- Job: hold the lower end of a fixed gear pin in the plastic deck of a miniature servo.
- The pin is hardened steel, 1.5 mm in diameter. It must not turn or work loose.
- Heights run from the deck's top face. A motor lies 1.0 mm below it, so neither pin nor holder can go deeper.
- A gear turning on the pin has its end face 0.15 mm above the deck and may rest on this part.
- With the servo stalled, the pin's lower end pushes sideways with 65 N.
- The deck is glass-filled nylon and reaches at least 50 °C.
- 200,000 a year.

The pin alone would press on 1.5 × 1.0 mm of nylon: 65 N gives 43 MPa, which warm nylon will not hold for years. There is no depth to gain, so I spread the load sideways. A brass bush of 5 mm nominal diameter brings it down to 13 MPa.

It is 1.1 mm long. One millimetre sits in the deck and 0.1 mm stands proud as a thrust face, 0.05 mm below the gear. The bore is 1.49 mm, a light press on the pin. The outside is 5.03 mm with a fine straight knurl that grips the plastic. A 0.1 mm chamfer leads the bush into the deck, and another at the opposite end leads the pin into the bore.

C360 turns, knurls and reams quickly from bar.

The model, in FreeCAD:

```python
"""Deck bush. z = 0 is its thrust face, 0.1 above the deck's top face, and +z points down into the deck."""

import FreeCAD as App
import Part
from FreeCAD import Vector

PIN_D = 1.5
FINE_PRESS = 0.01
MOULDED_PRESS = 0.03
BORE_LEAD_IN = 0.1
DECK_BUSH = (5, 1.1, PIN_D - FINE_PRESS)  # spreads the 65 N of the centre pin at stall: 13 MPa in the deck


def bush(seat_d, length, bore):
    """It is pressed in toward +z. Its outside has a fine straight knurl, whose crests stand 0.1 over the diameter and are drawn plain"""
    outer_r = (seat_d + MOULDED_PRESS) / 2
    bore_r = bore / 2
    profile = Part.makePolygon([
        Vector(bore_r + BORE_LEAD_IN, 0, 0),
        Vector(outer_r, 0, 0),
        Vector(outer_r, 0, length - BORE_LEAD_IN),
        Vector(outer_r - BORE_LEAD_IN, 0, length),
        Vector(bore_r, 0, length),
        Vector(bore_r, 0, BORE_LEAD_IN),
        Vector(bore_r + BORE_LEAD_IN, 0, 0),
    ])
    return Part.Face(profile).revolve(Vector(0, 0, 0), Vector(0, 0, 1), 360)


result = bush(*DECK_BUSH)
Part.show(result)
```
